In each arm of a toy quadcopter, a motor drives a rotor shaft through a spur pair whose centres must stay within 0.1 mm of 12.0 mm. This part holds both. Datum: rotor axis, and the seat in the lower shell as height 0.
- Two bushes, 5 mm across and 2 mm long, at heights 0 to 2 and 10 to 12.
- Motor: 7 mm can, 20 mm long, 12 mm inboard, lower face at 0.8. It arrives from above with a 3.8 mm pinion already on its shaft.
- Lower shell: four ledges at a radius of 11.1 mm, with stops at 11.9 mm, and a 1.5 mm pin 19.6 mm inboard.
- Upper shell: presses down at height 2.8 on both sides of the arm's line, from 10.6 mm outward, and has a 6.8 mm socket round the rotor axis with its ceiling at 12.
- Two 0.6 mm motor wires rise 16.8 mm inboard.
- Loads: 0.45 N of lift, 0.54 N between the teeth, and a warm motor.
- 200,000 a year.

Both bores belong in one piece, so that the 12 mm doesn't depend on how other parts fit. Pins in the upper mould half make the motor's socket and the upper bush's seat, but the lower bush's seat is formed from below. The gear's middle lies 2.4 mm under height 0, so a shift between the mould halves moves it 1.34 times as far. Taper locks must hold the halves within 0.02 mm, which takes 0.03 of the 0.1 mm. I choose PA6 because it stays stiffer than PP beside a warm motor. From dry to room air it grows by about 0.7%, or 0.08 mm between the centres, so the mould must be sized to give 12.0 mm after the part has taken up its moisture.

A tube 12 mm long carries a bush in each end. The motor's socket surrounds the lowest 6.5 mm of its can. Bushes and motor press against six crush ribs, 0.1 mm tight, which forgive the scatter of moulded bores. The hole in the socket's floor is 4.3 mm, so the 3.8 mm pinion passes through with the motor.

A ring of 11.8 mm radius sits between the shell's stops, joined to the tube by thin spokes to save mass. The web between tube and socket is the tallest, 5.3 mm, because the tooth force tries to part them there. A tab with a 1.7 mm hole drops over the pin and stops the ring from turning. Two small posts, 1.1 mm apart, pinch the wires.

The model, in CadQuery:

```python
"""Carrier. A spoked ring with the bearing tube in its middle and the motor's socket inboard.

The rotor axis is Z, and inboard is -X. The brief's height 0 is at z = 42.2.
ROTOR_AT, MOTOR_AT, CARRIER_PIN and RISER_AT are distances from the quadcopter's centre.
"""

import math
import cadquery as cq

ROTOR_AT = 116
SEAM = 45
WALL = 0.8  # of the two posts that pinch the wires
RIB_DRAFT = 0.5
FORK_GAP = 1.1
MODULE, PINION_TEETH, GEAR_TEETH = 0.3, 10, 70
CENTRES = MODULE * (PINION_TEETH + GEAR_TEETH) / 2
MOTOR_AT = ROTOR_AT - CENTRES
MOTOR_D = 7
MOTOR_Z = 43
CRUSH, CRUSH_RIBS, CRUSH_RIB_W = 0.1, 6, 0.8  # ribs grip the bushes and the motor
BUSH_D = 5
BUSH_L = 2
CARRIER_Z, TUBE_TOP, TUBE_D, TUBE_BORE = 42.2, 54.2, 6.6, 4.6
RING_R, RING_W, SOCKET_TOP, SOCKET_HOLE = 11.8, 0.9, 49.5, 4.3
SPOKE_ANGLES = (0, 90, 270)
CARRIER_PIN = 96.4
PIN_D = 1.5
TAB_W = 3.4
RISER_AT, RISER_FORK_TOP = 99.2, 52  # where the motor's leads stand, in a fork on the carrier
GAP = 0.2


def tan(degrees):
    return math.tan(math.radians(degrees))


def peg(d, z0, z1, taper=0, x=0):
    """A round feature at x: d across at z0, narrowing toward z1 (a negative taper widens it)."""
    height = abs(z1 - z0)
    ends = [d / 2, d / 2 - height * tan(taper)]
    base = cq.Vector(0, 0, min(z0, z1))
    if taper:
        solid = cq.Solid.makeCone(*(ends if z1 > z0 else ends[::-1]), height, base)
    else:
        solid = cq.Solid.makeCylinder(d / 2, height, base)
    return cq.Workplane(obj=solid).rotate((0, 0, 0), (0, 0, 1), 70).translate((x, 0, 0))


def ribbed_seat(d, z0, z1, crush=CRUSH):
    """The room for a round part that comes in at z0, with crush ribs standing in it behind a lead-in."""
    ribs = (
        cq.Workplane("XY", origin=(0, 0, z0))
        .polarArray(d / 2, 0, 360, CRUSH_RIBS)
        .rect(1, CRUSH_RIB_W)
        .extrude(z1 - z0)
    )
    return (
        peg(d + GAP, z0, z1)
        .cut(ribs)
        .union(peg(d - crush, z0, z1))
        .union(peg(d + GAP + 0.1, z0, z0 + math.copysign(0.6, z1 - z0), 25))
    )


socket_d, tab_end = MOTOR_D + 2 * RING_W, CARRIER_PIN - ROTOR_AT - TAB_W / 2

# ring and spokes
carrier = peg(2 * RING_R, CARRIER_Z, SEAM, RIB_DRAFT).cut(
    peg(2 * (RING_R - RING_W), CARRIER_Z, SEAM, -RIB_DRAFT)
)
spoke = (
    cq.Workplane("XY", origin=((RING_R - RING_W / 2) / 2, 0, CARRIER_Z))
    .rect(RING_R - RING_W / 2, RING_W)
    .extrude(SEAM - 0.4 - CARRIER_Z, taper=RIB_DRAFT)
)
for angle in SPOKE_ANGLES:
    carrier = carrier.union(spoke.rotate((0, 0, 0), (0, 0, 1), angle))

# web from the tube to the socket, and the pin's tab
web = (
    cq.Workplane("XY", origin=(-CENTRES / 2, 0, CARRIER_Z))
    .rect(CENTRES, RING_W + 0.1)
    .extrude(SOCKET_TOP - 2 - CARRIER_Z, taper=RIB_DRAFT)
)
tab = (
    cq.Workplane("XY", origin=((tab_end - CENTRES) / 2, 0, CARRIER_Z))
    .slot2D(-tab_end - CENTRES, TAB_W)
    .extrude(1)
)
carrier = carrier.union(web).union(tab)

# tube and socket
carrier = carrier.union(peg(TUBE_D, TUBE_TOP, CARRIER_Z, -RIB_DRAFT))
carrier = carrier.union(peg(socket_d, SOCKET_TOP, CARRIER_Z, -RIB_DRAFT, x=-CENTRES))

# fork for the motor's leads, 2 x WALL at the top of each post
fork_z = CARRIER_Z + 0.5
fork_h = RISER_FORK_TOP - fork_z
spread = 2 * fork_h * tan(RIB_DRAFT)
for side in (-1, 1):
    post = (
        cq.Workplane(
            "XY",
            origin=(RISER_AT - MOTOR_AT - 0.2 - CENTRES, side * (FORK_GAP + WALL) / 2, fork_z),
        )
        .rect(2 + spread, WALL + spread)
        .extrude(fork_h, taper=RIB_DRAFT)
    )
    carrier = carrier.union(post)

# room for the motor, the bushes and the pin
carrier = (
    carrier.cut(ribbed_seat(MOTOR_D, SOCKET_TOP, MOTOR_Z).translate((-CENTRES, 0, 0)))
    .cut(peg(SOCKET_HOLE, CARRIER_Z, MOTOR_Z, x=-CENTRES))
    .cut(peg(TUBE_BORE, TUBE_TOP, CARRIER_Z, RIB_DRAFT))
    .cut(ribbed_seat(BUSH_D, CARRIER_Z, CARRIER_Z + BUSH_L))
    .cut(ribbed_seat(BUSH_D, TUBE_TOP, TUBE_TOP - BUSH_L))
    .cut(peg(PIN_D + GAP, CARRIER_Z, SEAM, x=CARRIER_PIN - ROTOR_AT))
)

result = carrier
```
